- Pivot of a folding quadcopter arm. It turns with the arm and also carries the spring detent that holds the arm open or folded.
- On one axis, z = 0 at the arm's hinge face, z toward the arm:
  - fixed steel sleeve, ground bore 3.00 mm, from z = -2.4 to 2.05;
  - sliding cam, 0.8 thick, working below z = -2.9, which must turn with the shaft; its hole is 3.1 mm with two flats 2.48 apart;
  - coil spring, 5 mm inside, ending at z = -8.7, held by an M1.6 screw with a 7 mm head;
  - the arm's socket, 4.06 x 6.06, up to z = 6.55, with an M1.6 screw from each end of its long side at z = 4.3.
- Loads: spring 53 N; detent torque 0.17 N m; a landing bends it with 0.4 N m.
- Folded by hand, greased, outdoors. 120,000 a year.

Bending decides the diameter. The sleeve allows 2.96 mm with 0.04 mm of play, and 0.4 N m on that round is 157 MPa, so I want hardened steel: stainless 420, which also stands damp.

Head, round and flats in one small piece suit metal injection moulding at this number, with the parting between the flats. The journal is ground after hardening. Without a neck it would meet the head in a sharp corner that no wheel can grind, and the radius left there would hold the head off the sleeve's end, as the play leaves it only 0.02 mm a side. So a neck is moulded in right under the head, 2.7 mm in diameter and 0.5 mm long, with 0.1 mm radii in its corners. The wheel runs out in it and stays off the head's underside, which is left as moulded. 0.4 N m gives 207 MPa in the neck, which hardened 420 still carries.

The head is 4 x 6 mm and starts at z = 2.05, where it bears on the sleeve's end and takes the spring's pull. One M1.6 thread runs right through it for both arm screws.

Two flats, 2.4 mm apart, drive the sliding cam. The tapped end leaves 0.4 mm of steel beside each flat. Taken as a 2.4 mm tube with a 1.6 mm hole, it sees at most about 80 MPa from 0.17 N m. The thread is 4.2 mm deep, and a 0.3 mm lead-in helps the cam and spring on.

The part in CadQuery (millimetres):

```python
"""Front shaft. With stock, it is the blank: not yet tapped or ground."""

import math
import cadquery as cq

ROOT_SCREW_Z = 4.3
SHAFT_D = 2.96
SHAFT_FLATS = 2.4
SHAFT_HEAD = (4, 6)
SHAFT_TAP = 4.2
SHAFT_NECK = (2.7, 0.5, 0.1)  # diameter, length and corner radius: the grinding wheel runs out in it, under the head
JOURNAL_TOP = 2.05
CAM_D = 7
CAM_T = 0.8
CAM_RAMP = 45
CAM_LEAD = 10  # the arm meets its stop so many degrees before the cam is home, open and folded: more than the backlash, so the spring holds it there
FRONT_CAM_Z = -2.4
SPRING_FITTED = 4.95
SCREW_D = 1.6
PILOT = 1.25

CAM_RISE = (CAM_D / 2 - 0.2) * math.sin(math.radians(CAM_LEAD)) * math.tan(math.radians(CAM_RAMP))  # how far up the ramp the sliding cam rests


def turned(profile):
    """A profile of corners (r, z) revolved about the Z axis."""
    return cq.Workplane("XZ").polyline(profile).close().revolve(360, (0, 0, 0), (0, 1, 0))


def stem(face, top, stock):
    """The part of a hinge shaft that carries the cams: two flats, a lead-in, and in its end the thread for the screw that holds the spring."""
    r = SHAFT_D / 2 + stock
    end = face - CAM_RISE - CAM_T - SPRING_FITTED  # the foot of the spring, where the shaft ends
    shaft = turned([(0, top), (r, top), (r, end + 0.3), (r - 0.3, end), (0, end)])
    if not stock:
        tap = end + SHAFT_TAP
        shaft = shaft.cut(turned([
            (0, end), (SCREW_D / 2, end), (SCREW_D / 2, tap),
            (PILOT / 2, tap), (PILOT / 2, tap + 0.6), (0, tap + 1),
        ]))
    flats = (
        cq.Workplane("XY", origin=(0, 0, end - 1))
        .pushPoints([(-SHAFT_FLATS / 2 - 1, 0), (SHAFT_FLATS / 2 + 1, 0)])
        .rect(2, 6)
        .extrude(face + 0.3 - (end - 1))
    )
    return shaft.cut(flats)


stock = 0.0

head = (
    cq.Workplane("XY", origin=(0, 0, JOURNAL_TOP))
    .rect(*SHAFT_HEAD)
    .extrude(6.5 - JOURNAL_TOP)
    .edges("|Z").fillet(0.6)
    .faces(">Z").edges().chamfer(0.3)
)

# the neck is moulded to size, and the head's underside isn't ground, so neither has stock
neck, low, out = SHAFT_NECK[0] / 2, JOURNAL_TOP - SHAFT_NECK[1], SHAFT_D / 2 + stock + 0.2
corner = SHAFT_NECK[2]
groove = (
    cq.Workplane("XZ")
    .moveTo(out, low)
    .lineTo(out, JOURNAL_TOP)
    .lineTo(neck + corner, JOURNAL_TOP)
    .tangentArcPoint((neck, JOURNAL_TOP - corner), relative=False)
    .lineTo(neck, low + corner)
    .tangentArcPoint((neck + corner, low), relative=False)
    .close()
    .revolve(360, (0, 0, 0), (0, 1, 0))
)

shaft = stem(FRONT_CAM_Z, JOURNAL_TOP + 0.2, stock).union(head).cut(groove)
if not stock:
    shaft = shaft.cut(
        cq.Workplane("XZ", origin=(0, 0, ROOT_SCREW_Z))
        .circle(SCREW_D / 2)
        .extrude((SHAFT_HEAD[1] + 1) / 2, both=True)
    )

result = shaft
```
